The wheel of a small robot turns on a standing axle held at one end only. z = 0 is the wheel's middle, with +z toward the holder.

- Two 6003 bearings (17 × 35 × 10) at z -31 to -21 and 21 to 31; a 1 mm wave washer inboard of the first
- Shaft seal, 17 mm bore, at z 32 to 39
- Motor stator: bore 20, hub z -16 to -2, key 5 × 5 × 12 sunk 3 mm, centred at z -9; its leads start above the axle at z -2 to 7
- Holder: 12 mm plate from z 45, hole 14 mm with flats 12.5 apart, top and bottom, chamfered at 45° to 14.2 mm at z 45; M12 × 1 nut, 6 mm high, behind it
- Angle sensor with a 6.9 mm plug in the far end

Three 2 mm leads and one of 2.5 mm leave through the holder's end. Loads: 560 N upward at z = 0 in bumps, and 15 N·m of motor torque, which the holder must take. 240 a year.

Everything sits on one line, so this is a turned part, with keyway, slot and flats milled afterwards. Bending at the holder and torque through small flats call for 42CrMo4, blackened.

The diameters step so that each part slides on from its own end. From the far end come 17 mm for the bearing and 20 mm for the stator, which stops against a 22 mm collar at z -2. The collar's other face, at z 21, stops the second bearing. Beyond it 17 mm runs on under the seal to the holder. There the seat is 14 mm with flats, which pass the torque on, and an M12 × 1 thread to z 64.

The flats run right up to the shoulder, at z 45. The chamfer over the holder's flats has room for only 0.1 mm of full round, 13.97 mm across. Flats that started 0.4 mm clear of the shoulder would leave more than that, and the shoulder would stand off by 0.3 mm.

A 7 mm bore runs right through for leads and sensor. The leads enter by a slot of 7 × 20 mm, cut in the thick collar.

At the holder 560 N × 45 mm = 25 N·m. The hollow, flatted section has about 238 mm³, so it sees 106 MPa.

CAD program (CadQuery, mm):

```python
"""Axle."""

import math
import cadquery as cq

LEAD_IN = 0.5
TIGHT = 0.02  # interference of a press fit
SIDES = (1, -1)
TREAD_W = 42
STATOR_BORE = 20
STATOR_HUB = (-16, -2)
AXLE_D = 17
BEARING_W = 10
AXLE_COLLAR, AXLE_SEAT, AXLE_THREAD, AXLE_BORE, AXLE_END, AXLE_AF = 22, 14, 12, 7, 64, 12.5
STATOR_KEY, KEY_AT, KEY_DEEP = (5, 12), -9, 3  # DIN 6885 A
KEYWAY = (STATOR_KEY[0] - TIGHT, STATOR_KEY[1] + 0.2)  # P9
WIRE_SLOT, WIRE_SLOT_AT = (7, 20), 9.5
LEG_AT = 45
LEG_T = 12
WAVE_WASHER = (22, 17.2, 1)  # 1.8 high when free; it takes up the stack between the bearings
INNER, OUTER = TREAD_W / 2, TREAD_W / 2 + BEARING_W  # faces of the two bearings
JOURNAL_R = (AXLE_D - TIGHT / 2) / 2
THREAD_FROM = LEG_AT + LEG_T - 2
AXLE_OUT = [(JOURNAL_R, -OUTER, LEAD_IN), (JOURNAL_R, WAVE_WASHER[2] - INNER), (STATOR_BORE / 2, WAVE_WASHER[2] - INNER, LEAD_IN), (STATOR_BORE / 2, STATOR_HUB[1]), (AXLE_COLLAR / 2, STATOR_HUB[1]), (AXLE_COLLAR / 2, INNER), (JOURNAL_R, INNER),
            (JOURNAL_R, LEG_AT, LEAD_IN), (AXLE_SEAT / 2 - 0.015, LEG_AT), (AXLE_SEAT / 2 - 0.015, THREAD_FROM - 1, 0.3), (AXLE_THREAD / 2, THREAD_FROM - 1), (AXLE_THREAD / 2, AXLE_END, 0.7)]


def broken(points):
    """An outline of (r, z); a third number chamfers that corner."""
    out = []
    for k, p in enumerate(points):
        others = (points[k - 1], points[(k + 1) % len(points)])
        out += [tuple(p[i] + (q[i] - p[i]) * p[2] / math.dist(p[:2], q[:2]) for i in (0, 1)) for q in others] if len(p) > 2 else [p]
    return out


def turned(outside, inside):
    """Both lists rise in z."""
    return cq.Workplane("XZ").polyline(broken([*outside, *inside[::-1]])).close().revolve(360, (0, 0, 0), (0, 1, 0))


def along_axle(size, at, y, depth):
    width, length = size
    return cq.Workplane("XZ", origin=(0, y, at)).slot2D(length, width, 90).extrude(-depth)


AXLE_FLAT, FLATS_FROM = (AXLE_AF - 0.06) / 2, LEG_AT  # right up to the shoulder: the holder's chamfer has room for only 0.1 of full round

axle = turned(AXLE_OUT, [(AXLE_BORE / 2, -OUTER, LEAD_IN), (AXLE_BORE / 2, AXLE_END, LEAD_IN)])
axle = axle.cut(along_axle(KEYWAY, KEY_AT, STATOR_BORE / 2 - KEY_DEEP, 10))
axle = axle.cut(along_axle(WIRE_SLOT, WIRE_SLOT_AT, 1, 15))
for s in SIDES:  # the flats hand the motor's torque to the leg, which is the holder
    flat = cq.Workplane("XY", origin=(0, s * (AXLE_FLAT + 2), FLATS_FROM)).box(AXLE_SEAT, 4, THREAD_FROM - FLATS_FROM, centered=(True, True, False))
    axle = axle.cut(flat)

result = axle
```
